The tail of a small air cylinder has to be closed, and the supply that drives the piston forward enters there. Take the shoulder on which the tube's end bears as the datum.

1. The tube has a 14.29 mm bore and is 15.7 mm outside. Inside its mouth is a lead-in 0.6 mm long, at 30 degrees to the axis. After assembly its last 2.1 mm is rolled inward at 30 degrees; the joint is never opened again.
2. An O-ring, 11.5 mm bore and 1.5 mm cord, seals the joint at 7 bar.
3. The inner face stands 6.6 mm inside the tube. A piston lying against it must still start when air is let in.
4. The port is #10-32, on the axis, for fittings that enter up to 4 mm.
5. A fitter must be able to hold the cylinder with a spanner while the nut at its other end is tightened.
6. End thrust 112 N. 1,500 a year.

The closure is turned from 6061-T6 bar, with spanner flats and an air slot milled afterwards.

Its outer part is 15.7 mm across, level with the tube, and 7.6 mm long. That length and the spigot together give room for a #10-32 thread 6.5 mm deep, well past a 4 mm fitting. A 2.5 mm passage carries the air on to the piston. Two flats, 12.7 mm across and 4.8 mm long, take a 1/2 in spanner.

On the spigot a solid cone backs the tube's end as it is rolled down, and a lip of the cap, turned as a flange 17.7 mm across and 0.8 mm thick, is then rolled 1.5 mm over it. The program draws the lip as rolled; turned to that shape, its 15 mm mouth would not let the tube in. Rolling alone would leak, so the O-ring sits in a groove 11.9 mm at the floor, squeezed by a fifth. A slot 2 mm wide and 0.5 mm deep crosses the inner face and spreads air under a resting piston.

The part in CadQuery (millimetres):

```python
"""Rear cap. The face with the axial #10-32 port at z = 0."""

import math
import cadquery as cq

UNF_10_D, UNF_10_DRILL = 4.826, 4.05  # No. 10-32
POINT_ANGLE = 140  # of the drills
EDGE = 0.3  # edge break
LEAD_IN = 0.5
BORE = 14.29
BARREL_D = 15.7
REAR_CAP_L = 7.6
SPIGOT_D, SPIGOT_L = 14.26, 6.6
ROLL_L, ROLL_ANGLE = 2.1, 30  # each end of the tube is rolled down on to a solid cone of its cap
TUBE_LEAD_IN = 0.6  # for the seals; at the cone's angle, so that it comes to lie on the groove's floor
LIP_L, LIP_R = 1.5, 0.2  # the cap's lip, rolled over the tube's end
LIP_GROOVE_AT, LIP_GROOVE_R, LIP_GROOVE_DEPTH = 0.2, 0.8, 0.3  # the roller's track
LIP_BLANK_D, LIP_BLANK_T = 17.7, 0.8  # the lip as turned, standing clear of the tube
O_GROOVE_D, O_GROOVE_AT, O_GROOVE_W = 11.9, 3.5, 2  # squeezes the cord by a fifth
AIR_SLOT_W, AIR_SLOT_DEPTH = 2, 0.5  # across the inner face
REAR_THREAD_DEPTH, REAR_DRILL_DEPTH, REAR_PASSAGE_D = 6.5, 8.5, 2.5
REAR_FLATS, REAR_FLATS_L = 12.7, 4.8
ROLL_SLOPE = math.tan(math.radians(ROLL_ANGLE))
ROLL_ROOT_R = BORE / 2 - (ROLL_L - TUBE_LEAD_IN) * ROLL_SLOPE


def point_length(d):
    """Length of a drill's point."""
    return d / 2 / math.tan(math.radians(POINT_ANGLE / 2))


def turned(points):
    """A turned shape from its (radius, z) corners, revolved about Z."""
    return cq.Workplane("XZ").polyline(points).close().revolve(360, (0, 0, 0), (0, 1, 0))


def blind_hole(d, depth, drill, drill_depth):
    """A tapped or reamed hole up from z = 0, with the drilled end above it."""
    return turned([
        (0, 0), (d / 2, 0), (d / 2, depth), (drill / 2, depth),
        (drill / 2, drill_depth), (0, drill_depth + point_length(drill)),
    ])


def cut_flats(across, length, d):
    """The two blocks that leave spanner flats, facing X, on a round piece, over the given length up from z = 0."""
    return (
        cq.Workplane("XY")
        .rarray(across + d, 1, 2, 1)
        .box(d, 2 * d, length, centered=(True, True, False))
    )


def spigot_profile(seat):
    """(radius, z) of a cap's spigot from its tip, down the cone and along the groove's floor to the face at z = seat that the tube's end bears on."""
    r, tip, foot = SPIGOT_D / 2, seat + SPIGOT_L, seat + TUBE_LEAD_IN
    return [(r - LEAD_IN / 2, tip), (r, tip - LEAD_IN), (r, foot + (r - ROLL_ROOT_R) / ROLL_SLOPE), (ROLL_ROOT_R, foot), (ROLL_ROOT_R, seat)]


def rolled_radius(z):
    """The outside of the tube's rolled cone, z from its end."""
    return BARREL_D / 2 - (ROLL_L - z) * ROLL_SLOPE


def cap_barrel(start, seat, rolled):
    """The barrel from z = start, the spigot with its O-ring groove and air slot, and the lip, as rolled or as turned."""
    r, tip, edge = BARREL_D / 2, seat + SPIGOT_L, seat + LIP_L
    barrel = (
        turned([(0, start), (0, tip), *spigot_profile(seat), (r, seat), (r, start)])
        .faces("<Z").edges().chamfer(EDGE)
    )

    low, high = seat + O_GROOVE_AT, seat + O_GROOVE_AT + O_GROOVE_W
    o_groove = turned([(O_GROOVE_D / 2, low), (r, low), (r, high), (O_GROOVE_D / 2, high)])
    air_slot = (
        cq.Workplane("XY", origin=(0, 0, tip - AIR_SLOT_DEPTH))
        .box(BARREL_D, AIR_SLOT_W, AIR_SLOT_DEPTH, centered=(True, True, False))
    )
    barrel = barrel.cut(o_groove).cut(air_slot)

    if rolled:
        lip = (
            turned([(rolled_radius(0), seat), (r, seat), (r, edge), (rolled_radius(LIP_L), edge)])
            .faces(">Z").edges(cq.selectors.RadiusNthSelector(-1)).fillet(LIP_R)
        )
        lip_groove = (
            cq.Workplane("XZ")
            .moveTo(r - LIP_GROOVE_DEPTH + LIP_GROOVE_R, seat + LIP_GROOVE_AT)
            .circle(LIP_GROOVE_R)
            .revolve(360, (0, 0, 0), (0, 1, 0))
        )
        return barrel.union(lip).cut(lip_groove)

    lip = cq.Workplane("XY", origin=(0, 0, seat)).circle(LIP_BLANK_D / 2).extrude(-LIP_BLANK_T)
    return barrel.union(lip)


rolled = True  # the cap as assembled; False gives it as turned, with the lip still open for the tube

passage = cq.Workplane("XY").circle(REAR_PASSAGE_D / 2).extrude(REAR_CAP_L + SPIGOT_L)

result = (
    cap_barrel(0, REAR_CAP_L, rolled)
    .cut(blind_hole(UNF_10_D, REAR_THREAD_DEPTH, UNF_10_DRILL, REAR_DRILL_DEPTH))
    .cut(passage)
    .cut(cut_flats(REAR_FLATS, REAR_FLATS_L, BARREL_D))
)
```
